This ring forms the mouth of an autoclave's vessel, and the lid's gasket seals on it. The origin is the bore's centre on the sealing face; x points to the catch post.

The shell below has a 340 mm bore and a 3 mm wall, and starts 36 mm down. The lid's pilot, 336 mm across, enters the bore. The gasket's lip lands at 174 mm radius and its bead at 183 to 186. A spill seal touches the outside at 400 mm diameter.

Two lugs are welded underneath, toward +x and −x. A post pulls each one up with 13 kN at 236 mm from the axis, 63 mm outside the shell. The seat must stay flat. A 4 mm pin at (193, 28) slides 5 mm through the ring to a switch below.

Steam at 134 °C, hands and glassware all touch it. 1,500 a year.

The lugs try to twist the ring: 13 kN × 63 mm is 820 N m at each. If the ring had to take that alone, half would go each way round and bend it with 410 N m. A section 30 mm wide and 28 mm high then sees 410,000 / (30 × 28² / 6) = 105 MPa. At 20 mm high it would be 205, well past the 150 or so at which 304 yields at 134 °C. 

It is turned from a 304 ring, with 1 mm left on top. Welding the lugs and the shell can warp it, so the seat and its chamfers are turned to size afterwards, which leaves the seat true and flat. Below the thick part an 8 mm neck of 3 mm wall meets the shell, so the weld joins equal thicknesses. The bore's 1 mm chamfer ends 3 mm short of the gasket's lip.

The pin's hole is 4.2 mm and lies at 195 mm radius, outside the bead, so no steam reaches it. It is drilled after welding, because distortion could use up its 0.1 mm of clearance. The ring is polished last.

CAD program (OpenSCAD, mm):

```openscad
// Flange.

$fn = 360;

BORE = 340;
PLATE = 3;
R_IN = BORE / 2;
R_OUT = BORE / 2 + PLATE;
FLANGE_D = 400;
FLANGE_H = 28;
NECK = 8;
PLUNGER_X = 193;
PLUNGER_Y = 28;
PLUNGER_D = 4;
eps = 0.01;

module rod(d, low, high, at = [0, 0]) {
    translate([at[0], at[1], low])
        cylinder(d = d, h = high - low);
}

FLANGE = [
    [R_IN, -FLANGE_H - NECK], [R_OUT, -FLANGE_H - NECK],
    [R_OUT, -FLANGE_H], [FLANGE_D / 2, -FLANGE_H],
    [FLANGE_D / 2, -1], [FLANGE_D / 2 - 1, 0],
    [R_IN + 1, 0], [R_IN, -1]
];
PLUNGER_HOLE = PLUNGER_D + 0.2;

difference() {
    rotate_extrude() polygon(FLANGE);
    rod(PLUNGER_HOLE, -FLANGE_H - eps, eps, [PLUNGER_X, PLUNGER_Y]);
}
```
